- Closes the battery bay of a rover's equipment box. The crew opens it in the field with gloved hands and no tools.
- Datum: the lower left corner of the bay's face, seen from outside.
- The face to cover is 36.5 wide and 181 high. Its lower right corner is bevelled, 3 across and 18 up.
- Two round pillars, 8 across, stand 4 proud of that face at 18.25 across and 6 and 175 up. Each has an M3 thread in its middle.
- A foam sheet 6 thick, as large as the face, lies between box and door. It must be squeezed to 4 along the whole rim, and pushes back all along.
- Mud, rain and splashes; opened at every battery change.
- Needed: 2 a year.

Only two points 169 apart hold this door, while foam pushes on its whole length. Stiffness between them is therefore the main question.

A flat plate 5 thick would bow. I add a rib 5 wide and 12 high along the middle, which makes the section about eleven times as stiff: 4,360 against 380 mm⁴. The rib also gives a gloved hand something to grip. Its ends slope down and stop 8 short of the screws' centres, which leaves room to turn a thumb screw with a 12 mm head.

The plate matches the face, 36.5 by 181, with corners of 4; only at the bevel does it stand over, by up to 2.4. Its two 3.4 holes let M3 thumb screws pull it down on the pillars, so the pillars set the foam's squeeze and not the user's hand.

It is printed in PETG on its flat inner face, with the rib standing, and needs no supports.

The part in CadQuery (millimetres):

```python
"""Battery door. Its frame has x across the box, to the left as seen from outside, and y up; the face's lower left corner lies at x = -1.5, y = 0.
The door's inner face lies on z = 0 and its outside toward -z; its rib is its handle."""

import cadquery as cq

CLEAR_3 = 3.4
BOX_W = 76
BOX_H = 181
BOX_END = 12
COVER_SCREWS = [(18, z) for z in (BOX_END / 2, BOX_H - BOX_END / 2)]
PARTITION, PARTITION_T = -4, 2.5
DOOR_W, DOOR_T, DOOR_RIB = BOX_W / 2 + PARTITION + PARTITION_T, 5, (5, 12)  # the battery's own door
DOOR_SCREWS = [((DOOR_W - BOX_W) / 2, z) for _, z in COVER_SCREWS]
FOAM_R = 4

middle, (width, height) = DOOR_SCREWS[0][0], DOOR_RIB
door = (
    cq.Workplane("XY", origin=(-BOX_W / 2, 0, -DOOR_T))
    .box(DOOR_W, BOX_H, DOOR_T, centered=False)
    .edges("|Z")
    .fillet(FOAM_R)
    .faces(">Z")
    .workplane(origin=(0, 0, 0))
    .pushPoints(DOOR_SCREWS)
    .hole(CLEAR_3)
)
rib = (
    cq.Workplane("YZ", origin=(middle, 0, 0))
    .polyline([(14, -DOOR_T), (40, -DOOR_T - height), (BOX_H - 40, -DOOR_T - height), (BOX_H - 14, -DOOR_T)])
    .close()
    .extrude(width / 2, both=True)
)

result = door.union(rib)
```
